Inside a robot's wrist, torque for the tool face has to pass through the middle of another axis's reducer. The shaft for this joins a mitre gear to a spur gear. Distances are from the mitre gears' apex, outward.

- Mitre gear: 35 mm bore from 40 to 98, then a 2 mm shim ring. Its own hub runs in a bearing.
- Reducer's hollow input: Ø46 bore from 105 to 360, turning at a different speed. The shaft is pushed in through it from the outer end.
- Spur gear: bore 34.985, from 394 to 432.
- End bearing: 35 mm bore, from 432 to 446.
- Both gears have keyways for 10 × 8 × 32 keys.
- Peak torque 185 N m, reversing, 750 rpm, grease.
- Quantity: 20 a year.

The Ø46 bore sets the thickness. A shaft of Ø42 leaves 2 mm all round and is a stock size of bright bar, so the long middle needs no machining. Over its 294 mm, 185 N m twists it by about 0.13°.

Only the ends are turned, to 35.02 mm. The shoulders they leave, at 100 and 394, locate the shim with the mitre gear and the spur gear. The inner end is 60 mm long. The outer end is 52 mm, enough for the spur gear and the bearing side by side. All three parts are pressed on.

The keyseats are 5 mm deep and lie in one line, so both are milled in one setting. Taking the section there as Ø30, the shear stress is about 35 MPa, low for quenched and tempered 42CrMo4. The seats are ground in one holding, because both gears must run true to the same axis. In a sharp corner at the shoulder the grinding wheel would leave a radius, which would keep the shim from lying flat. So each seat has a relief groove beside its shoulder, 2.5 mm wide and 0.3 mm deep, in which the wheel runs out. The outer groove ends 0.5 mm short of the keyseat. The grooves leave Ø34.42, where the shear stress is about 23 MPa, less than at the keyseats; their corners are rounded to 0.2 mm, because the torque reverses.

The model, in FreeCAD:

```python
"""Through shaft. z = 0 is its inner end, 40 mm from the mitre gears' apex; +z leads outward."""

import FreeCAD as App
import Part
from FreeCAD import Vector

LEAD_IN = 1
TIGHT = 0.02
KEY_W, KEY_L = 10, 32
KEY_SEAT = 5  # DIN 6885 A
BORE = 35
THROUGH_SHAFT_BLANK = [(BORE + TIGHT, 60), (42, 354), (BORE + TIGHT, 406)]  # steps of a turned piece from z = 0: (diameter, where the step ends)
CROSS_KEYS = (34, 373)
RUNOUT_W, RUNOUT_DEPTH, RUNOUT_R = 2.5, 0.3, 0.2  # a groove beside each shoulder, in which the grinding wheel runs out; its corners are rounded


def keyseat(d, z):
    x = d / 2 - KEY_SEAT
    r = KEY_W / 2
    low, high = z - KEY_L / 2 + r, z + KEY_L / 2 - r
    outline = Part.Wire([
        Part.LineSegment(Vector(x, r, low), Vector(x, r, high)).toShape(),
        Part.Arc(Vector(x, r, high), Vector(x, 0, high + r), Vector(x, -r, high)).toShape(),
        Part.LineSegment(Vector(x, -r, high), Vector(x, -r, low)).toShape(),
        Part.Arc(Vector(x, -r, low), Vector(x, 0, low - r), Vector(x, r, low)).toShape(),
    ])
    return Part.Face(outline).extrude(Vector(KEY_SEAT + 1, 0, 0))


(seat, inner), (body, outer), (_, length) = THROUGH_SHAFT_BLANK  # the seats' diameter and both shoulders
floor = seat / 2 - RUNOUT_DEPTH

profile = [
    (0, 0),
    (seat / 2 - LEAD_IN, 0),
    (seat / 2, LEAD_IN),
    (seat / 2, inner - RUNOUT_W),
    (floor, inner - RUNOUT_W),
    (floor, inner),
    (body / 2 - LEAD_IN, inner),
    (body / 2, inner + LEAD_IN),
    (body / 2, outer - LEAD_IN),
    (body / 2 - LEAD_IN, outer),
    (floor, outer),
    (floor, outer + RUNOUT_W),
    (seat / 2, outer + RUNOUT_W),
    (seat / 2, length - LEAD_IN),
    (seat / 2 - LEAD_IN, length),
    (0, length),
    (0, 0),
]
face = Part.Face(Part.makePolygon([Vector(r, 0, z) for r, z in profile]))
part = face.revolve(Vector(0, 0, 0), Vector(0, 0, 1), 360)

corners = [e for e in part.Edges if isinstance(e.Curve, Part.Circle) and abs(e.Curve.Radius - floor) < 1e-4]
part = part.makeFillet(RUNOUT_R, corners)

for z in CROSS_KEYS:
    part = part.cut(keyseat(BORE, z))

result = part
Part.show(result)
```
